On a welding robot the wire feeder's metal foot is at welding voltage while the steel bracket below it is earthed, and something must keep the two apart and still carry the feeder. The foot measures 76 × 92 mm and, from its centre, has four M6 threads at the corners of a 58 × 76 mm rectangle; the screws come up from below, through insulating sleeves in the bracket, and are live. The feeder weighs 3.5 kg and shakes with the arm, metal dust and spatter settle round the foot, and 400 are needed a year.

Dust that bridges the edge is the real risk, so the plate is larger than the foot. At 86 × 102 mm it stands out 5 mm all round. With 8 mm of thickness, a current creeping round the edge from foot to bracket has to cover 5 + 8 = 13 mm; a plate cut flush would leave 8 mm.

Phenolic laminate insulates, stands heat and does not creep much under clamped screws, which a soft plastic would do until they worked loose. It is milled from sheet. A laser would be quicker, but it chars the edge, and a charred edge conducts exactly where the insulation is needed.

Four plain 6.6 mm holes pass the M6 screws. The corners are rounded to 8 mm.

CAD program (FreeCAD, mm):

```python
"""Feeder insulator."""

import FreeCAD as App
import Part
from FreeCAD import Vector


def corners_of(length, width):
    return tuple((a * length / 2, b * width / 2) for a, b in ((1, 1), (-1, 1), (-1, -1), (1, -1)))


CLEARANCE = {3: 3.4, 4: 4.5, 5: 5.5, 6: 6.6, 8: 9, 10: 11}  # ISO 273, medium

INSULATOR_T = 8
FEEDER_FOOT = (76, 92)
INSULATOR = tuple(side + 10 for side in FEEDER_FOOT)  # it stands out round the live foot


def box_of(size, radius, height):
    box = Part.makeBox(size[0], size[1], height, Vector(-size[0] / 2, -size[1] / 2, 0))
    upright = [e for e in box.Edges if abs(e.CenterOfMass.z - height / 2) < 1e-6]
    return box.makeFillet(radius, upright)


def clear(plate, spots, d):
    """Feature: the clearance holes of a screw pattern."""
    holes = [Part.makeCylinder(CLEARANCE[d] / 2, INSULATOR_T + 2, Vector(u, v, -1)) for u, v in spots]
    return plate.cut(holes)


plate = box_of(INSULATOR, 8, INSULATOR_T)
plate = clear(plate, corners_of(58, 76), 6)

result = plate
Part.show(result)
```
